When a dry vacuum pump stops, a spring-loaded poppet must shut its exhaust against 1 bar from the line, and in running it must open as wide as the 12 mm bore that it closes. From the flat seat round that bore, the datum, a fixed steel guide begins at 13 mm, is 3 mm thick and has a 3.1 mm hole; between them lie a chamber of 19.5 mm diameter, entered through a 16 mm bore at assembly, and a coil spring of 5.5 mm outside diameter and 0.35 mm wire that bears on the guide and pushes the poppet shut with 0.5 N. The poppet carries a rubber washer, 4 × 15 × 1 mm, as its sealing face, works unlubricated in warm, damp exhaust gas, and is needed 1,500 times a year.

PEEK suits a stem that slides dry in a steel guide in warm, damp gas. Every feature is round about one axis, so the poppet is turned from rod.

- **Lift:** the gap at the seat equals the bore's area at 12 ÷ 4 = 3 mm. A shoulder on the stem, 10 mm from the seat, meets the guide after exactly that travel.
- **Disc:** its 15 mm diameter backs the whole washer and passes the 16 mm bore. The ring left round it is π/4 × (19.5² − 15²) = 122 mm², more than the bore's 113 mm². At 2 mm thick, its stress under 1 bar is about 1.3 × 0.1 × 6² ÷ 2² = 1.2 MPa.
- **Button:** the washer is stretched over a 5.5 mm button and sits on a 4 mm neck, so it needs no glue.
- **Stem:** 4.5 mm centres the spring, whose inside is 4.8 mm. The 3 mm end still fills the guide's whole length when the valve is shut.

CAD program (FreeCAD, mm):

```python
"""Poppet."""

import FreeCAD as App
import Part
from FreeCAD import Vector

VALVE_SEAT = 18
VALVE_LIFT = 3
GUIDE_Z = 31
POPPET_T = 3
POPPET_D, FACING_T, NECK_D, BUTTON_D, BUTTON_H = 15, 1, 4, 5.5, 1.5  # a rubber facing is buttoned onto the poppet
POPPET_STOP = GUIDE_Z - VALVE_SEAT - VALVE_LIFT
POPPET = [(0, -BUTTON_H), (BUTTON_D / 2, -BUTTON_H), (BUTTON_D / 2, 0), (NECK_D / 2, 0), (NECK_D / 2, FACING_T), (POPPET_D / 2, FACING_T),
          (POPPET_D / 2, POPPET_T), (2.25, POPPET_T), (2.25, POPPET_STOP), (1.5, POPPET_STOP), (1.5, 16.2), (1.2, 16.5), (0, 16.5)]


def turned(*profile, arc=360):
    points = [Vector(x, 0, z) for x, z in profile]
    section = Part.Face(Part.makePolygon(points + points[:1]))
    return section.revolve(Vector(0, 0, 0), Vector(0, 0, 1), arc)


result = turned(*POPPET)
Part.show(result)
```
